A robot arm stands on the steel top of a cart, held down by magnets, and people lift it off and put it back by hand. Two fixed pins must guide it home and stop it from twisting. Design the pin.

Heights are from the cart's top face. The top is 4 mm steel with a 12.2 mm hole for each pin, 214 mm apart. A 12 mm steel plate, welded against its underside, backs it beneath both pins and shuts the holes from below. The arm's base plate comes to rest with its underside at 68 mm. It is 15 mm thick, with a reamed 20 mm hole over one pin and a 20 mm wide slot over the other. The plate must be guided before its magnets touch down, from up to 7 mm off centre.

Each pin takes 850 N sideways at the plate. Keep within 25 mm of the pin's axis. The pin stays on the cart for good, in a workshop with spatter. The cart is powder coated after the pins are welded on. We build 200 carts a year, two pins each.

The side load acts about 71 mm above the top, so the pin is a short cantilever. A 22 mm shank gives 850 × 71 / 1,045 mm³ = 58 MPa at its root. That suits S235, which also welds to the top without trouble. The pin is turned at both ends from 22 mm bright bar.

A 12 mm spigot, 3.5 mm long, centres it in the top's hole, and the shank's shoulder stands on the plate for the weld.

The shank stops at 66 mm, 2 mm below the arm's plate, so it never carries the plate. Above it a 19.92 mm land runs to 74 mm and engages 6 mm of the hole with 0.08 mm of play. That holds for bare steel only: a powder coat of 0.06 mm a side would bring the land to 20.04 mm, and the plate would not go on. So a silicone cap covers everything above the shank while the cart is coated, and the bare steel is oiled afterwards against rust.

A cone then narrows to 5 mm at 87 mm. It catches a plate up to 7.5 mm off centre, while the magnets are still 19 mm up.

The model, in build123d:

```python
"""Locating pin."""

from build123d import *

TOP_T = 4
MAGNET_H = 48
MAGNET_CAP = 20
LOCATOR_BAR = 22
LOCATOR_D = 20
LOCATOR_TIP = 5
LOCATOR_SPIGOT = 12
LOCATOR_LAND = 6
LOCATOR_CONE = 13
SLIP = 0.04
LEAD_IN = 0.5


def outline(profile):
    """Radius and height of each corner of a turned profile given as (diameter, z) or (diameter, z, chamfer)."""
    spots, out = [Vector(p[0] / 2, p[1]) for p in profile], []
    for k, (p, here) in enumerate(zip(profile, spots)):
        sides = (spots[k - 1], spots[(k + 1) % len(spots)])
        out += [here + (s - here).normalized() * p[2] for s in sides] if len(p) > 2 else [here]
    return [(v.X, v.Y) for v in out]


def turned(profile, mode=Mode.ADD, at=Location()):
    """Revolves a profile about the z axis of a place."""
    plane = Plane(at * Location(Plane.XZ))
    with BuildSketch(plane) as section:
        Polygon(*outline(profile), align=None)
    revolve(section.sketch, Axis(plane.origin, plane.y_dir), mode=mode)


def locator_profile():
    """Its cone leads the arm plate home before the magnets land, and its shank takes the first joint's torque"""
    d, shoulder, land = LOCATOR_D - 2 * SLIP, MAGNET_TOP - 2, MAGNET_TOP + LOCATOR_LAND
    return [(0, 0.5 - TOP_T), (LOCATOR_SPIGOT, 0.5 - TOP_T, LEAD_IN), (LOCATOR_SPIGOT, 0), (LOCATOR_BAR, 0), (LOCATOR_BAR, shoulder),
            (d, shoulder), (d, land), (LOCATOR_TIP, land + LOCATOR_CONE), (0, land + LOCATOR_CONE)]


MAGNET_TOP = MAGNET_H + MAGNET_CAP

with BuildPart() as pin:
    turned(locator_profile())  # all above the shank is capped while the cart is powder coated, and oiled afterwards

result = pin.part
```
